An upright shaft has to turn a toy's wheel axle at right angles, one to one. Two identical gears do it, so we need 600,000 a year.

Measure from the point where the shaft axes cross. Both shafts are 2 mm steel, knurled at the gears. The upright shaft ends 2.6 mm from the crossing. The axle runs through it, and has a 3.2 mm collar whose outer face is also at 2.6 mm; the gear is pressed against that. The housing's walls stand 5.4 mm from the crossing behind each gear, and 4.7 mm from the axes at the sides, drafted to 4.63 mm at the back of the upright shaft's gear. Each shaft can slide 0.2 mm or more toward its gear's back before anything else stops it.

A clutch slips at 25 mN m in drive. When a child pushes the toy, it may hold to 50 mN m before it lets go. The gears run greased, at 275 rpm. Neither back may scrape the housing.

With a ratio of one to one, both gears have a 45° pitch cone and can come from one mould. Acetal suits small greased teeth and holds on a knurl in a 1.95 mm bore.

Sixteen teeth of module 0.5 put the pitch circle at 4 mm radius. The gear fills the room from 2.6 to 5.3 mm from the crossing. Its outside is cut to 8.7 mm diameter, which clears the side walls by at least 0.28 mm.

The cut leaves about 2.5 mm of tooth on the pitch cone, at a mean radius of 3.5 mm. At 50 mN m the force is 14 N. With a local module of 0.43 and a form factor of 0.3 the root sees 14 / (2.5 × 0.43 × 0.3) = 43 MPa. That is bearable as a rare load, and drive gives half of it.

Only 0.1 mm separates the back from the housing, and the shafts can slide further than that. At 50 mN m the teeth push each gear back with 14 × tan 20° × sin 45° = 3.6 N, so its back runs on the greased wall. The smooth face slides there, but a gate's stub would scrape. The gate therefore sits in a well 0.5 mm deep, which hides its stub.

CAD program (build123d, mm):

```python
"""Mitre gear. Its apex is the origin; the flanks are spherical involutes."""

import math
from build123d import *

TIGHT = 1.95
LEAD_IN = 0.25
GATE_WELL, GATE_FLOOR, GATE_SINK = 1.2, 1, 0.5  # mouth, floor and depth of the well that keeps a pin gate's stub under a running face
LOW = (Align.CENTER, Align.CENTER, Align.MIN)


def gate_well(gate, way):
    """The well round a pin gate, in a face that looks up (way 1) or down (-1)."""
    return Solid.make_cone(GATE_WELL / 2, GATE_FLOOR / 2, GATE_SINK, Plane(gate, z_dir=(0, 0, -way)))


MODULE = 0.5
PRESSURE = 20
BACKLASH = 0.1
MITRE = 16
MITRE_TOE, MITRE_HEEL, MITRE_D = 2.6, 5.3, 8.7  # from the apex
MITRE_GATE = Vector(0, 2.4, MITRE_HEEL)  # on the heel


def polar(radius, degrees):
    return Vector(radius, 0).rotate(Axis.Z, degrees)


def toothed(count, flank, phase):
    """A wheel's outline; flank lists (radius, half the tooth's angle) at root, base, middle and tip."""
    edges = []
    for k in range(count):
        at = phase + 360 * k / count
        rising, falling = ([polar(r, at + way * half) for r, half in flank] for way in (-1, 1))
        edges += [Edge.make_line(*rising[:2]), Edge.make_three_point_arc(*rising[1:]), Edge.make_line(rising[3], falling[3]),
                  Edge.make_three_point_arc(*falling[:0:-1]), Edge.make_line(falling[1], falling[0]), Edge.make_line(falling[0], rising[0].rotate(Axis.Z, 360 / count))]
    return Face(Wire(edges))


def bore(size, low, high):
    """A bore along z with a lead-in at both ends."""
    r = size / 2
    corners = [(0, low), (r + LEAD_IN, low), (r, low + LEAD_IN), (r, high - LEAD_IN), (r + LEAD_IN, high), (0, high)]
    return Solid.revolve(Face(Wire.make_polygon([(x, 0, z) for x, z in corners])), 360, Axis.Z)


pitch, cone = math.pi / 4, MODULE * MITRE / 2 * math.sqrt(2)
base = math.asin(math.sin(pitch) * math.cos(math.radians(PRESSURE)))
root, tip = pitch - math.atan(1.25 * MODULE / cone), pitch + math.atan(0.9 * MODULE / cone)

def unrolled(angle):
    angle = max(angle, base)
    return math.acos(min(math.cos(angle) / math.cos(base), 1)) / math.sin(base) - math.acos(min(math.tan(base) / math.tan(angle), 1))

half = (math.pi / 2 - BACKLASH / MODULE / 2) / MITRE + unrolled(pitch)
flank = [(math.tan(angle), math.degrees(half - unrolled(angle))) for angle in (root, base + 0.003, (base + tip) / 2, tip)]
with BuildPart() as gear:
    loft([Pos(0, 0, z) * toothed(MITRE, [(z * r, angle) for r, angle in flank], 0) for z in (MITRE_TOE, MITRE_HEEL)], ruled=True)
    Cylinder(MITRE_D / 2, MITRE_HEEL + 1, align=LOW, mode=Mode.INTERSECT)
    add(bore(TIGHT, MITRE_TOE, MITRE_HEEL), mode=Mode.SUBTRACT)
    add(gate_well(MITRE_GATE, 1), mode=Mode.SUBTRACT)

result = gear.part
```
